- Separates two air chambers at the rear of a router: fans on the left, power supplies on the right. Warm air must not cross.
- Coordinates in mm from the centre line (x), rear outer face (y) and underside (z) of the case.
- Floor's top at z 1; cover's underside at z 42.6; rear wall's inner face at y 1.
- It continues a bay wall that occupies x 97.8–98.8 and ends at y 44.8.
- A cable harness crosses at y 20, z 28. Its largest plug is 18 × 9.6, and a grommet for a 22 hole, with a bore of 15, protects the wires: eight are 2.4 thick and eight 1 thick.
- On the right, a post 4.2 across stands at (108,10). On the left, an insulating film ends at x 84.8 and a circuit board hangs at z 5.
- Load: at most 700 Pa of fan pressure. It is never removed.
- 12,000 a year.

The fans can push on it with only 700 Pa × 42.6 × 41.6 mm = 1.2 N, so strength settles nothing. I use the 1 mm galvanised steel that suits spot welding to the floor, stamped and bent once, and left bare.

The wall stands in line with the bay wall, 0.2 mm behind its end, and reaches up to the cover. At the rear it stops 1 mm short of the case wall. That slit, 1 × 41.6 = 42 mm², would let warm air cross, so a 6 mm wide strip of flame-retardant foam must be stuck into the corner on its left, from floor to cover.

The foot is 12 mm long and points left. Turned right, it would run into the post at x 108. On the left it ends at x 85.8, 1 mm clear of the film, and lies 3 mm under the board.

The harness hole is 22 mm across because the plug's diagonal is 20.4 mm. The finished harness can be threaded through first, and the slit grommet put round it afterwards. The wires fill only 42.5 of the 176.7 mm² in the grommet's bore. The 134 mm² left open is the main leak, three times the slit, so flame-retardant foam must be wound round the harness to fill the bore before the cover goes on.

CAD program (OpenSCAD, mm):

```openscad
// Divider.

$fn = 96;

WIDTH = 440;
HEIGHT = 43.6;
DEPTH = 243;  // rear wall to front face
T = 1;
BEND_R = 0.8;
BEND = T + BEND_R;  // outside radius
PLAY = 0.2;
SIDE_X = WIDTH / 2 - T - PLAY;  // outside of the base
INNER_X = SIDE_X - T;
CEILING_Z = HEIGHT - T;
FLANGE = 12;
PSU_L = 200;
BAY_PITCH = 60;
BAY_X = INNER_X - 2 * BAY_PITCH;  // outside of the first bay
// the harness's plugs pass the bare hole
GROMMET_Y = 20;
GROMMET_Z = 28;
GROMMET_D = 22;

front_y = 2 * T;
back_y = DEPTH + BEND - 0.2 - PSU_L;

eps = 0.01;

// quarter circle from the flange up to the wall
function bend(r) = [
    for (i = [0 : $fn / 4])
        let (a = -90 + i * 360 / $fn)
        [BAY_X - BEND_R + r * cos(a), T + BEND + r * sin(a)]
];

module profile() {
    inner = bend(BEND_R);
    polygon(concat(
        [[BAY_X - FLANGE, T]],
        bend(BEND),
        [[BAY_X + T, CEILING_Z], [BAY_X, CEILING_Z]],
        [for (i = [len(inner) - 1 : -1 : 0]) inner[i]],
        [[BAY_X - FLANGE, 2 * T]]
    ));
}

module divider() {
    translate([0, back_y, 0])
        rotate([90, 0, 0])
            linear_extrude(height = back_y - front_y)
                profile();
}

module grommet() {
    translate([BAY_X - eps, GROMMET_Y, GROMMET_Z])
        rotate([0, 90, 0])
            cylinder(d = GROMMET_D, h = T + 2 * eps);
}

difference() {
    divider();
    grommet();
}
```
